Our servo motor's stator has twelve wound teeth, each a stack of sheets 40 mm long. Design the sheet. We make 20,000 motors a year.

Put the shaft axis at the origin and the tooth along x. The rotor is 80.6 mm across and needs 0.7 mm of air. Outside, the ring is shrunk 0.1 mm tight into a 120 mm bore, where a 3 mm pin reaches in by 1.5 mm and takes 230 N if the fit loosens. Each tooth is wound by itself with 74 turns of 0.75 mm wire over 0.25 mm insulation; only then do the twelve close into a ring, joined by outside weld seams. An end insulator is located by a 1.9 mm peg at x = 55.5 mm.

A tooth carries about 0.57 mWb, alternating at up to 250 Hz.

At 250 Hz, coated sheet of 0.5 mm keeps eddy losses moderate, so I stamp M400-50A strip, 80 sheets to a tooth. Three half-sheared dimples, 2 mm across, lock them into a pack inside the die, which saves handling loose sheets.

The tooth is 11 mm wide, and 0.57 mWb over 11 x 40 mm gives 1.3 T, below saturation. The yoke carries half the flux and is still 5 mm thick under the weld notches at the joints. The rest of the sector is left to copper. At the bore the tip widens to 18.6 mm, which gathers the magnets' flux and leaves slot mouths of 2.7 mm.

One edge has a round tongue of 1 mm radius, the other a groove 0.03 mm larger, so neighbours line up by themselves. Small notches at the outer corners sink the weld seams below the tight fit. Every sheet has the pin's keyway, 3.05 mm wide, so one die serves all twelve teeth.

CAD program (CadQuery, mm):

```python
"""Stator lamination."""

import math
import cadquery as cq

SHEET = 0.5
DIMPLE_D = 2
DIMPLE_H = 0.25
TEETH, STATOR_R, BORE_R, SHRINK = 12, 60, 41, 0.05
TOOTH_HALF, TOOTH_FROM, YOKE_AT, TIP_HALF = 5.5, 42.6, 52.5, 9.3
TONGUE_AT, TONGUE_R, SEAM_R, PEG_AT, PEG_HOLE = 57.2, 1, 0.7, 55.5, 2
STATOR_DIMPLES = [(47.5, 0), (56, 7.5), (56, -7.5)]
STATOR_PIN_D = 3
STATOR_PIN_IN = 1.5
STATOR_PIN_PLAY = 0.05
LINER_R = 0.75


def polar(radius, angle):
    return radius * math.cos(math.radians(angle)), radius * math.sin(math.radians(angle))


def taper(length, angle):
    return length * math.tan(math.radians(angle))


def tooth_corners(x):
    """The two corners where the tooth's flanks end at x."""
    return cq.selectors.BoxSelector((x - 0.1, -TOOTH_HALF - 0.1, -1), (x + 0.1, TOOTH_HALF + 0.1, 1))


HALF_TOOTH = 180 / TEETH


def stator_sheet():
    side = [(BORE_R - 2, TIP_HALF), (BORE_R, TIP_HALF), (TOOTH_FROM, TOOTH_HALF), (YOKE_AT, TOOTH_HALF), (YOKE_AT, taper(YOKE_AT, HALF_TOOTH)), polar(STATOR_R + 5, HALF_TOOTH)]
    ring = cq.Workplane("XY").circle(STATOR_R + SHRINK).circle(BORE_R).extrude(SHEET)
    tongue = cq.Workplane("XY").pushPoints([polar(TONGUE_AT, HALF_TOOTH)]).circle(TONGUE_R).extrude(SHEET)
    keyway = (
        cq.Workplane("XY", origin=(STATOR_R, 0, 0))
        .rect(2 * STATOR_PIN_IN + 0.6, STATOR_PIN_D + STATOR_PIN_PLAY)
        .extrude(SHEET)
        .edges("|Z")
        .fillet(0.3)
    )
    return (
        cq.Workplane("XY")
        .polyline([(x, -y) for x, y in side] + side[::-1])
        .close()
        .extrude(SHEET)
        .edges("|Z")
        .edges(tooth_corners(TOOTH_FROM))
        .fillet(0.5)
        .edges("|Z")
        .edges(tooth_corners(YOKE_AT))
        .fillet(LINER_R)
        .intersect(ring)
        .union(tongue)
        .pushPoints([polar(TONGUE_AT, -HALF_TOOTH)])
        .circle(TONGUE_R + 0.03)
        .cutBlind(SHEET)
        # room for the seams that close the ring
        .pushPoints([polar(STATOR_R, HALF_TOOTH), polar(STATOR_R, -HALF_TOOTH)])
        .circle(SEAM_R)
        .cutBlind(SHEET)
        .cut(keyway)  # keyway for the housing's pin
        .pushPoints([(PEG_AT, 0)])
        .circle(PEG_HOLE / 2)
        .cutBlind(SHEET)
    )


sheet = stator_sheet()
dimples = cq.Workplane("XY").pushPoints(STATOR_DIMPLES).circle(DIMPLE_D / 2).extrude(DIMPLE_H)

result = sheet.union(dimples.translate((0, 0, SHEET))).cut(dimples)
```
